This is the bottom half of a small oil can that stands on a workbench. Heights are from the bench, radii from the can's axis.

- The upper half comes down over it. That half's mouth is 75.2 mm inside and reaches from 44 to 47.5 mm high. The joint must be oil-tight.
- The pump's inlet, a 10 mm round end with a 3 mm hole, hangs 4 mm above the bench and 5.5 mm off the axis. Oil must reach it through a gap of at least 1.5 mm, but the floor should lie close under it so that little oil is left.
- It holds at least 170 ml of the can's oil, without pressure.
- It must stand steadily on a bench that isn't quite flat.
- Mass: 60 g at most.
- Damp workshop outside, mineral oil inside.
- 50,000 a year.

A thin, open cup at this volume is a deep-drawn part, so I take DC01 steel. With 0.4 mm sheet it weighs about 48 g. In 0.6 mm it would be 72 g, over the limit.

The outside is 75 mm, which leaves a 0.1 mm gap all round inside the upper half's mouth for solder to run in. The wall ends at 47.5 mm, so the lap is 3.5 mm long.

A cup this deep needs a blank of about 140 mm, 1.9 times its diameter. That is much for one draw in thin sheet, so it gets two. The bottom corner has a 4 mm radius for the same reason.

The floor is raised 1.5 mm inside a ring about 64 mm across. The can stands on that ring, and a bulge or a chip under the middle doesn't rock it. The floor's upper face is then 1.9 mm above the bench, 2.1 mm under the inlet. The shell holds just under 200 ml.

Red paint goes on after soldering.

CAD program (FreeCAD, mm):

```python
"""Lower shell."""

import math
import FreeCAD as App
import Part
from FreeCAD import Vector

lower_sheet = 0.4
lower_mid = lower_sheet / 2
can_r, foot_radius, bead_z, bead_h = 37.5, 4, 44, 3.5
floor_r, floor_rise, stand_r = 26, 1.5, 30  # raised floor
seam_z = bead_z + bead_h

# sideways shift of the sheet's corners at both ends of the sloped step
slope = math.atan2(floor_rise, stand_r - floor_r)
shift = lower_mid * math.tan(slope / 2)

# corners of the underside and of the inside of the sheet
foot_out = Vector(can_r, 0, 0)
stand_out = Vector(stand_r - shift, 0, 0)
floor_out = Vector(floor_r - shift, 0, floor_rise)
floor_in = Vector(floor_r + shift, 0, floor_rise + lower_sheet)
stand_in = Vector(stand_r + shift, 0, lower_sheet)
foot_in = Vector(can_r - lower_sheet, 0, lower_sheet)


def rounded_wire(corners):
    """Closed wire through (point, radius) corners; radius 0 stays sharp."""
    arcs = []
    joints = []
    for i, (point, radius) in enumerate(corners):
        if radius == 0:
            arcs.append(None)
            joints.append((point, point))
            continue
        back = (corners[i - 1][0] - point).normalize()
        ahead = (corners[(i + 1) % len(corners)][0] - point).normalize()
        half = back.getAngle(ahead) / 2
        setback = radius / math.tan(half)
        start = point + back * setback
        end = point + ahead * setback
        middle = point + (back + ahead).normalize() * (radius / math.sin(half) - radius)
        arcs.append(Part.Arc(start, middle, end).toShape())
        joints.append((start, end))

    edges = []
    for i, arc in enumerate(arcs):
        edges.append(Part.LineSegment(joints[i - 1][1], joints[i][0]).toShape())
        if arc is not None:
            edges.append(arc)
    return Part.Wire(edges)


outer_radius = foot_radius + lower_mid
inner_radius = foot_radius - lower_mid

profile = Part.Face(rounded_wire([
    (Vector(can_r, 0, seam_z), 0),
    (foot_out, outer_radius),
    (stand_out, outer_radius),
    (floor_out, inner_radius),
    (Vector(0, 0, floor_rise), 0),
    (Vector(0, 0, floor_rise + lower_sheet), 0),
    (floor_in, outer_radius),
    (stand_in, inner_radius),
    (foot_in, inner_radius),
    (Vector(can_r - lower_sheet, 0, seam_z), 0),
]))

result = profile.revolve(Vector(0, 0, 0), Vector(0, 0, 1), 360)
Part.show(result)
```
